- Carries one of four lifting eyes of a 580 kg tow tractor, on a welded steel bracket at its rear.
- Load: upright. Two of the four eyes may carry everything, so 2,850 N.
- Datum: the middle of the bracket's mounting face; distances run to the rear.
- Eye bolt: DIN 580 M12, standing upright 55 behind the face. Collar 30 across, shank 20.5 long, with a nut 10.8 high underneath.
- Back plate: 86 wide, 8 thick, flush with this part's upper face.
- Rib below: 8 thick, on the centre line, from 8 to 36 behind the face.
- Room: up to 100 behind the face.
- Rain, and hands that hook in slings. 80 a year.

The eye pulls upward 19 mm beyond the end of the rib, so the plate bends there with 2,850 x 19 = 54 N m. At 82 mm wide and 8 mm thick it has 875 mm³, and the stress is 62 MPa. S235 carries that easily and welds to the rest of the bracket.

The bolt limits the thickness from the other side. A shank of 20.5 mm less a nut of 10.8 mm leaves 9.7 mm, so 8 mm fits and the nut gets its full thread.

The hole is 13.5 mm. The plate runs on to 88 mm behind the face, so the collar rests fully on steel. Its rear corners are cut back and rounded by 8 mm, and the laser-cut edges are tumbled, because slings and hands rub here. The plate is 2 mm narrower than the back on each side, which leaves room for a weld.

The model, in FreeCAD:

```python
"""Bracket shelf.

y = 0 is the bracket's mounting face, and the rear lies towards -y; z = 0 is the shelf's underside.
"""

import FreeCAD as App
import Part
from FreeCAD import Vector


def mirrored(*half):
    """A symmetric outline from its right half."""
    return [*half, *[(-u, v) for u, v in reversed(half) if u]]


CLEAR = {3: 3.4, 4: 4.5, 5: 5.5, 6: 6.6, 8: 9, 10: 11, 12: 13.5}  # ISO 273, medium
EYE_Y = -55
BRACKET_T = 8


def make_bracket_shelf():
    points = [Vector(u, v, 0) for u, v in mirrored((31, -88), (41, -66), (41, -BRACKET_T))]
    outline = Part.makePolygon(points + points[:1])
    shelf = Part.Face(outline).extrude(Vector(0, 0, BRACKET_T))

    # the four upright edges at the rear
    corners = [
        e for e in shelf.Edges
        if abs(e.CenterOfMass.z - BRACKET_T / 2) < 1e-4 and e.CenterOfMass.y < -60
    ]
    shelf = shelf.makeFillet(8, corners)

    hole = Part.makeCylinder(CLEAR[12] / 2, BRACKET_T + 2, Vector(0, EYE_Y, -1))
    return shelf.cut(hole)


result = make_bracket_shelf()
Part.show(result)
```
